- The clear door of a vacuum station's bag bay has no latch. This part seals it and also keeps it in place until a hand pulls.
- Datum: middle of the bay's opening, depth from its front face.
- Opening: 167.8 x 197 mm, corners R3.
- Door: its plate bears on the front face; a rim behind it enters the opening, 2.1 mm clear of the opening's edge all round and 4.4 mm deep. The seal is glued round this rim and comes out with the door.
- Free depth along the opening's wall: 5 mm. Ledges begin there.
- While the fan runs, suction pulls the door inward.
- Dust, 5 to 40 °C, opened about once a month.
- Quantity: 60,000 a year.

Sealing and holding can come from the same squeeze, if the material springs back and grips the wall. I take foam and cut it from sheet as one closed frame, so there is no joint to leak.

The strip is 3.0 mm wide for a gap of 2.1. It is squeezed by 0.9 mm, or 30%, round the whole opening, and that friction keeps the door in. Suction only has to add to it. The frame therefore measures 169.6 x 198.8 mm outside and 163.6 x 192.8 inside, the size of the door's rim.

Sheet of 4 mm stays within the 4.4 mm rim and short of the ledges at 5 mm. How hard the door pulls out is to be tested with the chosen foam.

The model, in FreeCAD:

```python
"""Door gasket. x counts from the station's middle and y from the floor, so the middle of the opening lies at (79.1, 284.5); z = 4 is the opening's front face, and z = 0 lies 4 mm deep in it."""

import math
import FreeCAD as App
import Part
from FreeCAD import Vector

BAY_Z = (186, 383)
BAY_X = 163
DIVIDER = (-7.3, -4.8)


def rect(x0, x1, y0, y1, r):
    m = r * (1 - math.sqrt(0.5))
    return Part.Face(Part.Wire([
        Part.LineSegment(Vector(x0 + r, y0, 0), Vector(x1 - r, y0, 0)).toShape(),
        Part.Arc(Vector(x1 - r, y0, 0), Vector(x1 - m, y0 + m, 0), Vector(x1, y0 + r, 0)).toShape(),
        Part.LineSegment(Vector(x1, y0 + r, 0), Vector(x1, y1 - r, 0)).toShape(),
        Part.Arc(Vector(x1, y1 - r, 0), Vector(x1 - m, y1 - m, 0), Vector(x1 - r, y1, 0)).toShape(),
        Part.LineSegment(Vector(x1 - r, y1, 0), Vector(x0 + r, y1, 0)).toShape(),
        Part.Arc(Vector(x0 + r, y1, 0), Vector(x0 + m, y1 - m, 0), Vector(x0, y1 - r, 0)).toShape(),
        Part.LineSegment(Vector(x0, y1 - r, 0), Vector(x0, y0 + r, 0)).toShape(),
        Part.Arc(Vector(x0, y0 + r, 0), Vector(x0 + m, y0 + m, 0), Vector(x0 + r, y0, 0)).toShape(),
    ]))


def bay_outline(x0, x1, grow=0):
    return rect(x0 - grow, x1 + grow, BAY_Z[0] - grow, BAY_Z[1] + grow, max(3 + grow, 0.6))


outer = bay_outline(DIVIDER[1], BAY_X, 0.9).extrude(Vector(0, 0, 4))
inner = bay_outline(DIVIDER[1], BAY_X, -2.1).extrude(Vector(0, 0, 4))
gasket = outer.cut(inner)

result = gasket
Part.show(result)
```
